- A fixed axle, standing on one end only, for a gear and chain sprocket in a closed drive case.
- Datum: the mounting plate's back face; z runs into the case, mm.
- Plate: 8 thick here, with a 10 mm hole. An M6 screw with a 17 mm washer pulls from behind.
- Two bearings, bore 10, at z=34 to 40 and z=50.9 to 56.9; their inner rings, with shoulders of 13.8, stand still. An M6 screw and washer keep them on.
- Another chain passes on both sides, 17 from the axis, between z=17 and 31.
- Worst loads, taken in one direction: 1,050 N at z=54 and 473 N at z=39.
- Greasy, slightly damp air. 600 needed a year.

As a cantilever, the stud is sized by bending. Where the 10 mm journal begins, at z=34, the moment is 1,050 x 20 + 473 x 5 = 23 N m, or about 238 MPa in solid steel. C45 carries that. The tip's thread is 12 mm deep and its drill stops at z=42, so this section stays solid.

At the plate the moment grows to 63 N m. A 28 mm foot gives the clamping screw a lever of 14 mm, so it sees about 4.5 kN, roughly half of what an M6 stainless screw bears.

Between foot and journal the body is 19 mm thick, which clears the passing chain by more than 7 mm. A 13 mm step then touches only the bearing's inner ring.

The piece is turned from both ends in collets. A short pilot centres it in the plate, ending 1 mm below the back face so that the washer clamps the plate. Phosphating protects it.

The model, in CadQuery:

```python
"""Stud."""

import cadquery as cq

FLOOR_T = 8
SLIDE_FIT = 0.02
GEAR_FROM = 34
STUD_D = 10
STUD_TO = 57
STUD_FOOT_D = 28
CORE = {3: 2.5, 4: 3.3, 5: 4.2, 6: 5.0, 8: 6.75}  # tap drills


def half_section(rows):
    """Corners (radius, z) of a turned piece from rows (diameter, z) or (diameter, z, chamfer)."""
    points = []
    for k, (d, z, *chamfer) in enumerate(rows):
        here = cq.Vector(d / 2, z)
        if chamfer:
            for other in (rows[k - 1], rows[(k + 1) % len(rows)]):
                p = here + (cq.Vector(other[0] / 2, other[1]) - here).normalized() * chamfer[0]
                points.append((p.x, p.y))
        else:
            points.append((here.x, here.y))
    return points


def turned(rows):
    return cq.Workplane("XZ").polyline(half_section(rows)).close().revolve(360, (0, 0), (0, 1))


def tapped(body, face, d, depth):
    """Blind threads, drilled three pitches deeper."""
    body = body.faces(face).workplane().hole(d, depth)
    return body.faces(face).workplane().hole(CORE[d], depth + 3 * (d - CORE[d]))


STUD = [(0, 1), (STUD_D - SLIDE_FIT, 1, 0.5), (STUD_D - SLIDE_FIT, FLOOR_T), (STUD_FOOT_D, FLOOR_T, 0.3), (STUD_FOOT_D, FLOOR_T + 5, 0.5),
        (19, FLOOR_T + 5), (19, GEAR_FROM - 2, 1), (13, GEAR_FROM - 2), (13, GEAR_FROM), (STUD_D - 0.01, GEAR_FROM), (STUD_D - 0.01, STUD_TO, 0.5), (0, STUD_TO)]
STUD_THREAD, TIP_THREAD = 20, 12
clamp_screw = 6

piece = turned(STUD)
piece = tapped(piece, "<Z", clamp_screw, STUD_THREAD)
piece = tapped(piece, ">Z", 6, TIP_THREAD)

result = piece
```
